A bench tube bender turns about one fixed post, which carries a die and, above it, a lever. All heights are from the bench.

- Base: 30 mm H7 bore from height 5 to 38, with a 36 mm recess below it. The post must not touch the bench, turn, or pull out upward.
- Die: 28 mm bore from height 38 to 85. It must turn freely and lift off by hand.
- Lever: 24 mm bore from height 85 to 129, open at the top. It swings under load and also lifts off.
- Play of both on the post: 0.03 to 0.2 mm.
- Load: the lever pulls sideways with 16 kN, acting at height 64, and the die pushes back at the same height.
- Greased by hand, in dusty shops.

Three bores that shrink upward suggest one stepped shaft, turned from bar with all seats in one chucking so that they run true. The pull acts 21 mm below the lever's seat: 16 kN x 21 mm = 336 N m, or 250 MPa at the foot of the 23.9 mm seat, and a little more just above it. That asks for quenched and tempered 42CrMo4, oiled.

The running seats are 27.9 and 23.9 mm, for 0.1 mm of play. An 8 mm long cone between them leads the die on. The root is 30.06 mm h7, a press fit, with a 3 mm cone to start it.

The post goes in from below. A collar, 35 mm across and 4 mm thick, stops against the base and holds the post down. It ends 1 mm above the bench. The top stops at height 121, which leaves an 8 mm well for grease in the lever's bore.

The part in CadQuery (millimetres):

```python
"""Post."""

import cadquery as cq

GROOVE_Z = 64  # height of the tube's axis, where the lever's pull acts; EYE_Z is counted up from here
PLAY = 0.1
TIGHT = 0.06
CHAMFER = 1
BOSS_Z = 38
EYE_BORE, POST_H = 24, 121  # the well above the post holds the eye's grease
DIE_BORE, DIE_LEAD = 28, 8  # a cone between the two seats leads the die on
ROOT_BORE, ROOT_LEAD = 30, 3  # press fit in the boss
COLLAR_D = 35
COLLAR_H = 4
COLLAR_DEPTH = 5
EYE_Z = 21

eye, die, root = (EYE_BORE - PLAY) / 2, (DIE_BORE - PLAY) / 2, (ROOT_BORE + TIGHT) / 2

result = (
    cq.Workplane("XZ")
    .polyline(
        [
            (0, COLLAR_DEPTH - COLLAR_H),
            (COLLAR_D / 2, COLLAR_DEPTH - COLLAR_H),
            (COLLAR_D / 2, COLLAR_DEPTH),
            (root, COLLAR_DEPTH),
            (root, BOSS_Z - ROOT_LEAD),
            (die, BOSS_Z),
            (die, GROOVE_Z + EYE_Z - DIE_LEAD),
            (eye, GROOVE_Z + EYE_Z),
            (eye, POST_H),
            (0, POST_H),
        ]
    )
    .close()
    .revolve(360, (0, 0, 0), (0, 1, 0))
    .faces(">Z")
    .edges()
    .chamfer(CHAMFER)
)
```
